A drone's plug-in arm enters this part, which sits in a nylon root with a 45.6 mm bore, 31 mm deep, that begins 16 mm behind the joint face; two M4 screws pass the root 28 mm behind that face, square to the first key. The arm brings a 37.94 mm pilot 24 mm long, a 49.5 mm flange, a 4 mm key and, 120 degrees anticlockwise seen from outside, a 3 mm key, both 10 mm behind the face and reaching 20.4 mm from the axis, and an M52 x 1.5 ring that covers 16 mm and pulls the flange home on a 42 x 2 mm O-ring. Behind the pilot, from 24.5 to 33 mm, sits a 37.9 mm electrical receptacle; the rotor's 95 N acts 548 mm out, and 240 a year are needed.

The rotor bends the joint with 95 N × 548 mm = 52 N m, and the joint must go together by hand hundreds of times. That asks for metal, so I turn it from 6061 tube and anodise it.

The front is an M52 x 1.5 thread 16 mm long; behind it the body drops to 45.4 mm for bonding into the root, and the step butts on the root's end. The 38 mm bore guides the pilot with 0.06 mm of play and ends in a small lip that stops the receptacle. A recess 1.6 mm deep in the face squeezes the O-ring by a fifth.

Two keyways are broached right through. The first, 4.1 mm wide, sets the arm's angle; the second, 3.6 mm, is looser and only refuses an arm with its key elsewhere. They leave 2.1 mm of wall. Bending stress in the body is about 12 MPa. Two M4 threads take the root's screws, which back up the bond.

The part in CadQuery (millimetres):

```python
"""Arm socket."""

import cadquery as cq

JOINT_R = 332
ROOT_SCREW_X = 304
RING_THREAD = 52
PILOT_D = 38
KEY_D = 4
KEYWAY_TO = 20.6
CODE_KEYWAY = 3.6
CODE_TURNS = {1: 120, -1: 210}
SEAL_SEAT = 1.6
SOCKET = [(42, -46), (45.4, -46, 0.5), (45.4, -16), (RING_THREAD, -16, 1), (RING_THREAD, 0, 1), (46.1, 0, 0.3), (46.1, -SEAL_SEAT), (PILOT_D, -SEAL_SEAT, 0.5), (PILOT_D, -33), (35, -33), (35, -34.5), (42, -34.5)]


def chamfered(profile):
    """A turned outline as (radius, z) points, with its chamfers worked in."""
    points, out = [cq.Vector(p[0] / 2, p[1]) for p in profile], []
    for k, (p, row) in enumerate(zip(points, profile)):
        near = (points[k - 1], points[(k + 1) % len(points)])
        out += [p + (q - p).normalized() * row[2] for q in near] if len(row) > 2 else [p]
    return [(p.x, p.y) for p in out]


def turned(profile):
    return cq.Workplane("XZ").polyline(chamfered(profile)).close().revolve(360, (0, 0, 0), (0, 1, 0))


def make_arm_socket(hand):
    """An arm of the other hand stops on its second key, 10 short, with its contacts open."""
    socket = turned(SOCKET)
    bottom = SOCKET[0][1]
    for width, turn in ((KEY_D + 0.1, 0), (CODE_KEYWAY, CODE_TURNS[hand])):
        keyway = (
            cq.Workplane("XY")
            .box(4, width, -bottom, centered=(True, True, False))
            .translate((KEYWAY_TO - 2, 0, bottom))
            .rotate((0, 0, 0), (0, 0, 1), turn)
        )
        socket = socket.cut(keyway)
    screw = (
        cq.Workplane("XZ", origin=(0, 0, ROOT_SCREW_X - JOINT_R))
        .circle(4 / 2)
        .extrude(RING_THREAD, both=True)
    )
    return socket.cut(screw)


result = make_arm_socket(1)
```
